Each glass door of a shop oven hangs on two of these, one near the top and one near the bottom. The pane is 5 mm toughened glass of 16.4 kg, with 9 mm holes 25 and 60 mm from the pivot axis. A 0.85 mm compressed gasket lies on its outer face, and a plate behind the glass takes two M5 screws that reach 10.3 mm past the gasket into this part. The pivot is an upright 8 mm pin whose axis lies 8 mm in front of the gasket. The pin is 60 mm long, and a 1.6 mm washer takes part of that. The lower clamp carries the door's weight; the upper one takes about 320 N sideways when someone forces the open door against its stop. Customers see it and cooks wipe it. We need 600 a year.

The pivot pin needs a long bore close to the glass, and the screws need threads that do not show at the front. A solid block gives both. I mill it from 6061-T6 flat bar: it is light on the door, cuts quickly and wipes clean.

The body is 95 x 57 x 16 mm. Its height leaves 1.4 mm of the pin free above the washer. With the pin's axis 8 mm from the gasket, 16 mm puts the 8.2 mm bore in the middle of the thickness, with 3.9 mm of metal on each side. The 320 N gives only 320 / (8 x 57) = 0.7 MPa on the bore.

Two blind M5 holes enter from the glass side with 11.5 mm of full thread, so the screws cannot bottom and the front stays whole. The wide flat back spreads the grip over the gasket. Corners have a 6 mm radius and the front edge 4 mm, for hands and cloths.

CAD program (FreeCAD, mm):

```python
"""Clamp body, lying on its back: z = 0 is the gasket's face and z points to the door's front.

x = 0 is the middle of the length; the upright pivot's bore runs along y at x = 30.
"""

import FreeCAD as App
import Part
from FreeCAD import Vector

CLAMP_L, CLAMP_H, CLAMP_T, CLAMP_R, CLAMP_EDGE, CLAMP_HOLES, CLAMP_PIVOT = 95, 57, 16, 6, 4, (-30, 5), 30
PIVOT_BORE = 8.2


def turned(*points):
    """A round piece from its half section (radius, z)."""
    outline = [Vector(r, 0, z) for r, z in points + points[:1]]
    return Part.Face(Part.makePolygon(outline)).revolve(Vector(0, 0, 0), Vector(0, 0, 1), 360)


body = Part.makeBox(CLAMP_L, CLAMP_H, CLAMP_T, Vector(-CLAMP_L / 2, -CLAMP_H / 2, 0))
body = body.makeFillet(CLAMP_R, [e for e in body.Edges if e.BoundBox.ZLength > CLAMP_T / 2])
top = max(body.Faces, key=lambda f: f.CenterOfMass.z)
body = body.makeFillet(CLAMP_EDGE, top.Edges)

pivot = Part.makeCylinder(
    PIVOT_BORE / 2, 2 * CLAMP_H, Vector(CLAMP_PIVOT, -CLAMP_H, CLAMP_T / 2), Vector(0, 1, 0)
)
body = body.cut(pivot)

screw_hole = turned((0, 0), (2.5, 0), (2.5, 11.5), (2.1, 11.5), (2.1, 13), (0, 14.26))  # M5
for x in CLAMP_HOLES:
    body = body.cut(screw_hole.translated(Vector(x, 0, 0)))

result = body
Part.show(result)
```
